This is the replaceable cutting die for the trim station of a stamping die. It cuts 0.4 mm mild steel strip of 300 N/mm² shear strength. The datum is the centre of its seat, with x across the strip.

- Seat: a window 92.01 × 46.01 mm (x by y), corners R4, 25 mm deep. The top is flush with the window's rim.
- The punch is an H with R0.3 corners. Its legs run from x = 37.5 to 39.5 mm on both sides, y = ±16 mm, joined by a web 3.5 mm wide at y = 0. It enters 1.5 mm.
- Locating pins of 2.98 mm at x = ±43, y = 0 enter 6.5 mm.
- The plate below has a slug opening 1.5 mm larger all round than the punch. M5 screws rise 10.5 mm through it at x = 0, y = ±12.
- Cutting force 33.5 kN; 250,000 strokes between regrinds.
- 12 a year.

A long-lived edge on thin steel calls for a hard, wear-resistant die, so this is D2 at 58 to 62 HRC. The block, 92 × 46 × 25 mm when finished, is milled with grinding stock all round and tapped soft, then hardened. Hardening moves it by more than the seat's play of 0.005 mm a side, so top, bottom, sides and corners are ground afterwards, the sides to the window as measured. The H and the pin holes are then wire-cut, placed from the ground sides.

The opening is 0.04 mm larger a side than the punch, 10% of the strip's thickness. That size holds for a 4 mm land, which leaves stock for regrinding. Below it the opening widens to 0.5 mm a side, so slugs drop free. This relief is spark-eroded, with R0.8 corners.

The pin holes are 3.08 mm and run right through. They leave the thinnest walls: 1.46 mm both to the block's side and to the relief. That is the price of having pins at this station.

Two M5 threads, 13 mm deep, enter from below. Their core holes stop 9.6 mm under the top face, so they don't break through it.

The part in FreeCAD (millimetres):

```python
"""Trim insert."""

import FreeCAD as App
import Part
from FreeCAD import Vector

PITCH = 35.5
PILOT_X = 43
COVER_L = 75
BLANK_W = 32
PIERCE_D = 3
TRIM_LEG = 2
CUT_PLAY = 0.04
LAND, RELIEF, SINKER_R = 4, 0.5, 0.8  # cutting land, and the room a side under it with its corners


def pairs(x, ys):
    return [(side * x, y) for y in ys for side in (-1, 1)]


DIE_T = 25
SCREW = {4: (0.7, 4.5, 8, 5), 5: (0.8, 5.5, 9.5, 5.5), 6: (1, 6.6, 11, 7), 8: (1.25, 9, 14, 9), 12: (1.75, 13.5, 20, 13)}
CORE = {4: 3.3, 5: 4.2, 6: 5, 8: 6.8, 12: 10.2}
TAP_DEPTH = {4: 12, 5: 13, 6: 12, 8: 18, 12: 24}
CUT_INSERT = (92, 46)
CUT_INSERT_R = 4
TRIM_TAPS = [(0, -12), (0, 12)]


def holes(points, d, z0, z1):
    return [Part.makeCylinder(d / 2, abs(z1 - z0), Vector(x, y, min(z0, z1))) for x, y in points]


def tapped(points, m, z, way=-1):
    """Blind threads from the face at z; the core hole goes three pitches deeper."""
    depth = TAP_DEPTH[m]
    return (holes(points, m, z, z + way * depth)
            + holes(points, CORE[m], z, z + way * (depth + 3 * SCREW[m][0])))


def prism(outline, r, z0, z1):
    """Extrudes an outline, a list of corners (x, y), from z0 to z1 and rounds its upright edges."""
    points = [Vector(x, y, z0) for x, y in outline]
    solid = Part.Face(Part.makePolygon(points + points[:1])).extrude(Vector(0, 0, z1 - z0))
    upright = [e for e in solid.Edges if e.BoundBox.ZLength > (z1 - z0) / 2]
    return solid.makeFillet(r, upright)


def rect(size):
    w, l = size[0] / 2, size[1] / 2
    return [(sx * w, sy * l) for sx, sy in ((-1, -1), (1, -1), (1, 1), (-1, 1))]


def trim_outline(grow=0):
    """The H that is cut between two covers; its legs stop short, and leave the ties."""
    inner, outer = COVER_L / 2 - grow, COVER_L / 2 + TRIM_LEG + grow
    web, leg = (PITCH - BLANK_W) / 2 + grow, BLANK_W / 2 + grow
    half = [(inner, -web), (inner, -leg), (outer, -leg), (outer, leg), (inner, leg), (inner, web)]
    return [(side * x, side * y) for side in (1, -1) for x, y in half]


part = prism(rect(CUT_INSERT), CUT_INSERT_R, 0, DIE_T)
part = part.cut(prism(trim_outline(grow=CUT_PLAY), 0.3, 0, DIE_T))
part = part.cut(prism(trim_outline(grow=RELIEF), SINKER_R, 0, DIE_T - LAND))
for hole in holes(pairs(PILOT_X, [0]), PIERCE_D + 2 * CUT_PLAY, 0, DIE_T) + tapped(TRIM_TAPS, 5, 0, 1):
    part = part.cut(hole)

result = part.removeSplitter()
Part.show(result)
```
